We need the bottom tray of a small desk voice assistant, 300 a year, for rooms up to 35 °C where the circuit board in it may reach 65 °C. From the middle of its lower front edge (x right, y back, z up, mm), the case top, 43 x 48.5, rests on it at z 10, with inner side walls 39 apart that are free from y 11.8 to 31.5, and takes 2 mm screws from below at x ±17, y 7.5 and 44.6, the front two through 2.4 thick ears ending level with z 10. The board, 34 wide from y 13.2 to 40.2 and 26.4 wide before and behind that, lies at z 6.4 with parts hanging 3.5 below, screws at (-14.7, 37.6) and (14.7, 16.5), a USB-C socket at x -7.5, z 4.8 that takes 20 N, and a slider neck of 5 x 3.6 at z 4.65 moving from x 8.2 to 10.2, on a flange of 7.4 x 4.8 that reaches y 46.75 and moves from x 7.5 to 9.5, while a thumb may press the whole case onto four 6 mm feet with 60 N.

Heat picks the material: PLA softens near 60 °C, so this is PETG, filament-printed floor down.

Walls and floor are 2 thick. With feet at x ±10 and the case's side walls at ±20.5, 60 N puts 30 x 10.5 = 315 N·mm on each side of the floor. At the feet's sunk seats that is about 14 MPa, ignoring the end walls.

Pillars of 7 diameter take the case screws. The front pair stops at z 7.6 to leave room for the ears. Four posts carry the board, two with pilot holes and two as rests, each with a fence at the board's edge.

Lips rise 1.5 above the seam from y 12.05 to 31.5 and locate the top with 0.25 of play. They stand on 45° corbels, so they print without supports.

A recess of 13 x 7 clears the standard USB plug's grip. The slider's slot is 7.5 x 4.1: neck, travel and play. Two rows of vents on each side let air past the board.

CAD program (CadQuery, mm):

```python
"""Base."""

import cadquery as cq

WIDTH, DEPTH, BASE_H = 43, 48.5, 10
WALL = 2
BASE_R = 1.5
FIT = 0.25  # play on each side between prints that go into one another
LEAD_IN = 0.4
VENT_COLUMNS, VENT_Y, VENT_L, VENT_W = 6, 25, 4.6, 1
VENT_PITCH, VENT_ROW_PITCH = 5.2, 1.8
BASE_VENT_ROWS, BASE_VENT_Z = 2, 5.1
INSIDE_X, INSIDE_Y = WIDTH / 2 - WALL, DEPTH - WALL
LIP_T = 1.2
EAR_T = 2.4
EAR_END = 11.8
BRIDGE = 9
SILL_Y = INSIDE_Y - INSIDE_X + BRIDGE / 2
BOARD_SCREW_L = 6
PILOT_D = 1.6
CLEAR_D = 2.4
BOSS_D = 5
TIP_ROOM = 0.6
CASE_SCREW_X, CASE_SCREW_YS, CASE_SCREW_Z = 17, (7.5, 44.6), 5.6
PILLAR_D = 7
COUNTERBORE_D = 4.6
CASE_SCREWS = [(s * CASE_SCREW_X, y) for y in CASE_SCREW_YS for s in (-1, 1)]
FOOT_D = 6
FOOT_SEAT = 1
FEET = [(s * 10, y) for y in (6, DEPTH - 6) for s in (-1, 1)]
MAIN_W = 34
MAIN_T = 1.2
MAIN_Z = 6.4
POST_X, POST_FRONT, POST_REAR = 14.7, 16.5, 37.6
MAIN_SCREWS, MAIN_RESTS = [(-POST_X, POST_REAR), (POST_X, POST_FRONT)], [(POST_X, POST_REAR), (-POST_X, POST_FRONT)]
BASE_LIP_X, BASE_LIP_H = 17.4, 1.5
USB_X = -7.5
USB_MOUTH_Y = DEPTH - 1
USB_W = 8.94
USB_H = 3.26
USB_Z = MAIN_Z - USB_H / 2
USB_RECESS, USB_RECESS_R = (13, 7), 0.5
SWITCH_X = 8.5
SWITCH_H = 3.5
SWITCH_TRAVEL = 2
SWITCH_Z = MAIN_Z - SWITCH_H / 2
KNOB_W = 5
KNOB_H = 3.6
KNOB_SHIFT = 0.7
KNOB_FLANGE = (7.4, 4.8)
KNOB_RECESS = 0.5
UPRIGHT = (True, True, False)
BACK = cq.Plane((0, DEPTH, 0), (-1, 0, 0), (0, 1, 0))


def vents(rows, z):
    """A field of round-ended slots, in the case's y and z."""
    return (
        cq.Workplane("YZ")
        .center(VENT_Y, z)
        .rarray(VENT_PITCH, VENT_ROW_PITCH, VENT_COLUMNS, rows)
        .slot2D(VENT_L, VENT_W)
    )


base = (
    cq.Workplane("XY", origin=(0, DEPTH / 2, 0))
    .box(WIDTH, DEPTH, BASE_H, centered=UPRIGHT)
    .edges("|Z")
    .fillet(BASE_R)
    .faces("<Z")
    .edges()
    .chamfer(LEAD_IN)
)

# Tray
base = base.cut(
    cq.Workplane("XY", origin=(0, DEPTH / 2, WALL))
    .box(WIDTH - 2 * WALL, DEPTH - 2 * WALL, BASE_H, centered=UPRIGHT)
)

# Side vents
base = base.cut(vents(BASE_VENT_ROWS, BASE_VENT_Z).extrude(WIDTH, both=True))

# Pillars for the case screws; the front ones carry the case top's ears
for x, y in CASE_SCREWS:
    corner_y, top = (WALL, BASE_H - EAR_T) if y < DEPTH / 2 else (INSIDE_Y, BASE_H)
    base = base.union(
        cq.Workplane("XY", origin=(x, y, WALL)).circle(PILLAR_D / 2).extrude(top - WALL)
    ).union(
        cq.Workplane("XY", origin=(x, (y + corner_y) / 2, WALL))
        .box(PILLAR_D, abs(y - corner_y), top - WALL, centered=UPRIGHT)
    )

# Lips on corbels: they locate the case top, where its side walls are free behind the ears
corbel, lip_top = INSIDE_X - BASE_LIP_X, BASE_H + BASE_LIP_H
lip = (
    cq.Workplane("XZ", origin=(0, EAR_END + FIT, 0))
    .polyline([
        (INSIDE_X, BASE_H - corbel), (INSIDE_X, BASE_H), (INSIDE_X - FIT, BASE_H), (INSIDE_X - FIT, lip_top - LEAD_IN),
        (INSIDE_X - FIT - LEAD_IN, lip_top), (BASE_LIP_X, lip_top), (BASE_LIP_X, BASE_H),
    ])
    .close()
    .extrude(-(SILL_Y - EAR_END - FIT))
)
base = base.union(lip).union(lip.mirror("YZ"))

# Posts under the main board, each with a fence for its edge
for x, y in MAIN_SCREWS + MAIN_RESTS:
    side = 1 if x > 0 else -1
    base = base.union(
        cq.Workplane("XY", origin=(x, y, WALL)).circle(BOSS_D / 2).extrude(MAIN_Z - WALL)
    ).union(
        cq.Workplane("XY", origin=(x + side * BOSS_D / 2, y, WALL))
        .box(BOSS_D / 2, WALL, MAIN_Z - WALL, centered=UPRIGHT)
    ).union(
        cq.Workplane("XY", origin=(side * (MAIN_W / 2 + FIT + LIP_T / 2), y, WALL))
        .box(LIP_T, WALL, MAIN_Z + MAIN_T - WALL, centered=UPRIGHT)
    )
base = (
    base.copyWorkplane(cq.Workplane("XY", origin=(0, 0, MAIN_Z)))
    .pushPoints(MAIN_SCREWS)
    .cskHole(PILOT_D, PILOT_D + LEAD_IN, 90, BOARD_SCREW_L - MAIN_T + TIP_ROOM)
)

# Sunk case screws and seats for the feet
base = (
    base.cut(cq.Workplane("XY").pushPoints(CASE_SCREWS).circle(CLEAR_D / 2).extrude(BASE_H))
    .cut(cq.Workplane("XY").pushPoints(CASE_SCREWS).circle(COUNTERBORE_D / 2).extrude(CASE_SCREW_Z))
    .cut(cq.Workplane("XY").pushPoints(FEET).circle(FOOT_D / 2 + FIT).extrude(FOOT_SEAT))
)

# USB Type-C opening in a recess for the plug, and the knob's slot
base = base.cut(
    cq.Workplane(BACK)
    .center(-USB_X, USB_Z)
    .rect(*USB_RECESS)
    .extrude(USB_MOUTH_Y - DEPTH)
    .edges("|Y")
    .fillet(USB_RECESS_R)
)
base = base.cut(
    cq.Workplane(BACK)
    .center(-USB_X, USB_Z)
    .rect(USB_W + 2 * FIT, USB_H + 2 * FIT)
    .extrude(-WALL)
    .edges("|Y")
    .fillet(1.4)
)
base = base.cut(
    cq.Workplane(BACK)
    .center(-SWITCH_X - KNOB_SHIFT, SWITCH_Z)
    .rect(KNOB_W + SWITCH_TRAVEL + 2 * FIT, KNOB_H + 2 * FIT)
    .extrude(-WALL)
)
base = base.cut(
    cq.Workplane(BACK)
    .workplane(offset=-WALL)
    .center(-SWITCH_X, SWITCH_Z)
    .rect(KNOB_FLANGE[0] + SWITCH_TRAVEL + 2 * FIT, KNOB_FLANGE[1] + 2 * FIT)
    .extrude(KNOB_RECESS)
)

result = base
```
